A robot's carriage climbs a column on rails. Behind its plate, at the top and bottom edges, it needs a solid piece that takes the counterweight's chain and meets the end-of-travel buffer. One design serves both places.

Datum: the plate's back face and the carriage's centre line; "left" is toward the buffer.

1. Chain anchor: an upright M16 bolt on the centre line, 17 mm behind the plate. Pull 2.2 kN standing, 4.5 kN at worst.
2. Buffer: 50 mm in diameter, upright, centred 38 mm left and 26 mm behind the plate. It pushes with up to 12 kN.
3. The plate is 20 mm thick, with counterbored holes for M10 screws 20 and 42 mm left, 15 mm from its edge.
4. Room: a rail block from 60 mm left, rack teeth from 27 mm right, and switch cams that pass 43 mm behind the plate.

Quantity: 120 a year. The air is dusty.

One block can do both jobs, because chain and buffer lie only 38 mm apart. I saw it from S235 flat bar, 75 x 30 x 40 mm, and only drill and tap it.

It runs from 55 mm left to 20 mm right of the centre line, which leaves 5 mm to the rail block and 7 to the rack. It stands 40 mm off the plate, 3 mm short of the passing cams, and covers most of the buffer's face.

The anchor's M16 thread goes right through the 30 mm height, nearly two diameters of thread. Two M10 threads, 24 mm deep, take the screws from the plate's front. Both screws sit on the buffer's side, since its 12 kN is the larger load. The 30 mm height puts the screws at mid-height with the lug flush to the plate's edge.

The model, in OpenSCAD:

```openscad
// Carriage lug, modelled lying down: y is upright, z = 0 is the plate's back face, x = 0 the centre line, and the buffer lies toward -x.

$fn = 96;
eps = 0.01;

PITCH = 1.5;  // M10

COLUMN = 300;
FACE = COLUMN / 2;
RAIL_SEAT = 8;
BLOCK_TOP = 55;
CARRIAGE_T = 20;
SEAT_DEPTH = 2;
CARRIAGE_X = FACE + RAIL_SEAT + BLOCK_TOP - SEAT_DEPTH + CARRIAGE_T;
LUG = [75, 30, 40];
LUG_Y = -17.5;
LUG_BOLTS = [-42, -20];
SHEAVE_R = 97;

// A blind thread has its core hole three pitches deeper.
module blind_tap(d, depth, pitch) {
    core = (d - pitch) / 2;
    core_depth = depth + 3 * pitch;
    rotate_extrude()
        polygon([
            [0, eps],
            [0, -core_depth - 0.6 * core],
            [core, -core_depth],
            [core, -depth],
            [d / 2, -depth],
            [d / 2, eps]
        ]);
}

LEAF_DEPTH = CARRIAGE_X - CARRIAGE_T - 2 * SHEAVE_R;

difference() {
    translate([LUG_Y - LUG[0] / 2, -LUG[1] / 2, -LUG[2]])
        cube(LUG);

    for (x = LUG_BOLTS)
        translate([x, 0, 0])
            blind_tap(10, 24, PITCH);

    translate([0, 0, -LEAF_DEPTH])
        rotate([90, 0, 0])
            cylinder(d = 16, h = LUG[1] + 2, center = true);
}
```
